The camera mount of a multirotor turns endlessly by walking a servo round this fixed wheel on a 6 mm wide HTD 3M belt, at about 4.9:1 from the servo's 18-tooth pulley, with up to 4.4 N·m. It hangs under a flat plate, centred on a 17.46 mm shaft neck, and M3 screws come down through the plate at four points on a 26 mm circle, reaching 5 mm below it. Rubber mounts stick out 1.5 mm under the plate at 80 mm radius and the belt must pass well below them, while turning screw heads sweep past 14 mm below the plate; dust is present, and 60 are made a year.

For 4.9:1 the wheel needs 88 teeth against 18, which makes it 83 mm across. It is milled from 6061-T6 plate, with teeth and bore in one set-up so that the belt runs true, then anodised against wear from dust. The round groove floors are 1.9 mm wide, so the last cutter must be smaller than that.

The rim is 8 mm wide for the 6 mm belt. A 34 mm hub stands 5 mm above it and holds the belt 6 mm below the plate, 4.5 mm clear of the rubber mounts. The total height of 13 mm leaves 1 mm to the passing screw heads.

The hub is tapped M3 at four points. At 4.4 N·m each screw sees 4.4 / 0.013 / 4 = 85 N sideways. Six spokes, 4 mm wide, join hub and rim and save mass.

The part in FreeCAD (millimetres):

```python
"""Pan pulley, hub up; z = 0 is the rim's underside, 13 mm below the plate."""

import math
import FreeCAD as App
import Part
from FreeCAD import Vector

M3 = 3
LEAD_IN = 0.3
PAN_NECK_D = 17.5
PAN_PCD = 26
BELT_PITCH = 3
BELT_CORD = 0.38
WHEEL_TEETH, PULLEY_W = 88, 8
GROOVE_D, GROOVE_DEPTH, GROOVE_FLARE, TOOTH_TIP_R = 1.9, 1.28, 10, 0.3  # HTD 3M groove: round floor, flared flanks, rounded tips
WHEEL_R = WHEEL_TEETH * BELT_PITCH / 2 / math.pi - BELT_CORD
RIM_R, SPOKES, SPOKE_W, SPOKE_CORNER = 37.5, 6, 4, 3.2
PAN_HUB = (34, 5)
ORIGIN, Z_AXIS = Vector(0, 0, 0), Vector(0, 0, 1)


def polar(radius, angle):
    return Vector(radius * math.cos(math.radians(angle)), radius * math.sin(math.radians(angle)), 0)


def mouths(part, diameter):
    """The round edges of a bore or shaft of that size."""
    return [e for e in part.Edges if isinstance(e.Curve, Part.Circle) and abs(2 * e.Curve.Radius - diameter) < 1e-3]


PAN_SCREWS = [polar(PAN_PCD / 2, a) for a in (0, 90, 180, 270)]


def groove_radius(radius):
    """The circle on which the round floors of a pulley's grooves are centred."""
    return radius - GROOVE_DEPTH + GROOVE_D / 2


def groove_points(radius):
    """The +Y half of the groove on +X: floor end, flank end, middle of the tip radius, rim."""
    floor, along, across = Vector(groove_radius(radius), 0, 0), polar(1, GROOVE_FLARE), polar(1, GROOVE_FLARE + 90)
    beside = floor + across * (GROOVE_D / 2 + TOOTH_TIP_R)
    tip = beside + along * (math.sqrt((radius - TOOTH_TIP_R) ** 2 - beside.dot(across) ** 2) - beside.dot(along))
    outward = tip * (1 / tip.Length)
    bisector = outward - across
    return [floor + across * (GROOVE_D / 2), tip - across * TOOTH_TIP_R,
            tip + bisector * (TOOTH_TIP_R / bisector.Length), outward * radius]


def toothed_face(radius, teeth):
    pitch = 360 / teeth
    left = groove_points(radius)
    right = [Vector(p.x, -p.y, 0) for p in left]
    next_rim = App.Rotation(Z_AXIS, pitch).multVec(right[3])
    # from rim to rim: tip radius, flank, floor, flank, tip radius; then the land
    tooth = [
        Part.Arc(right[3], right[2], right[1]).toShape(),
        Part.LineSegment(right[1], right[0]).toShape(),
        Part.Arc(right[0], Vector(radius - GROOVE_DEPTH, 0, 0), left[0]).toShape(),
        Part.LineSegment(left[0], left[1]).toShape(),
        Part.Arc(left[1], left[2], left[3]).toShape(),
        Part.Arc(left[3], polar(radius, pitch / 2), next_rim).toShape(),
    ]
    return Part.Face(Part.Wire([edge.rotated(ORIGIN, Z_AXIS, k * pitch) for k in range(teeth) for edge in tooth]))


def spoke_windows(hub_d):
    ring = Part.makeCylinder(RIM_R, PULLEY_W).cut(Part.makeCylinder(hub_d / 2 + 3, PULLEY_W))
    spoke = Part.makeBox(RIM_R + 2, SPOKE_W, PULLEY_W, Vector(0, -SPOKE_W / 2, 0))
    windows = ring.cut([spoke.rotated(ORIGIN, Z_AXIS, k * 360 / SPOKES) for k in range(SPOKES)])
    return [w.makeFillet(SPOKE_CORNER, [e for e in w.Edges if e.BoundBox.ZLength > PULLEY_W / 2])
            for w in windows.Solids]


def wheel(hub, bore):
    height = PULLEY_W + hub[1]
    part = toothed_face(WHEEL_R, WHEEL_TEETH).extrude(Vector(0, 0, PULLEY_W))
    part = part.cut(spoke_windows(hub[0]))
    part = part.fuse(Part.makeCylinder(hub[0] / 2, height)).removeSplitter()
    return part.cut(Part.makeCylinder(bore / 2, height))


part = wheel(PAN_HUB, PAN_NECK_D)
part = part.makeChamfer(LEAD_IN, mouths(part, PAN_NECK_D))
part = part.cut([Part.makeCylinder(M3 / 2, PULLEY_W + PAN_HUB[1], p) for p in PAN_SCREWS])

result = part
Part.show(result)
```
